Job: keep a soft lithium pouch cell off the chips and solder joints of the circuit board under it, in a toy quadcopter that gets dropped.

All positions are from the middle of the cell's underside. The cell is 14.5 mm wide, 23 mm long and weighs 4.5 g. Its long edges are rounded to 2.9 mm and its ends to 1.2 mm, so the flat underside is 8.7 x 20.6 mm. Below it, two adhesive foam strips are already stuck across the board, 8.7 mm behind and 9.0 mm ahead of the middle. Each is 10 mm wide, 3 mm long and 1 mm thick, and the chips between them are almost as tall. The cell has to stay where it is put, without a clamp.

Height is short, so every tenth of a millimetre counts. In a 1 m fall the cell bears down with about 15 N. We need 100,000 a year.

In a fall, a pouch resting on two strips could sag between them onto the chips. It needs a layer that insulates, resists a sharp solder joint and costs almost no height. PET film 0.2 mm thick does this; foam alone could be pierced. The film is adhesive on top, so it holds the cell, while the strips' own adhesive holds the film.

It measures 11 x 22 mm. That covers the cell's flat underside with 1.15 mm to spare on each side and 0.7 mm at each end, yet stays inside the cell's outline. It also covers both strips, whose outer edges lie 10.2 and 10.5 mm from the middle.

The shape is a plain rectangle cut with a steel-rule die. Its corners are rounded to 0.6 mm, so none can dig into the pouch.

The model, in CadQuery:

```python
"""Battery insulator. z = 0 is the film's underside, 0.2 mm below the cell's."""

import cadquery as cq

PAD_R = 0.6
SHEET_SIZE = (11, 22, 0.2)

result = (
    cq.Workplane("XY")
    .box(*SHEET_SIZE, centered=(True, True, False))
    .edges("|Z")
    .fillet(PAD_R)
)
```
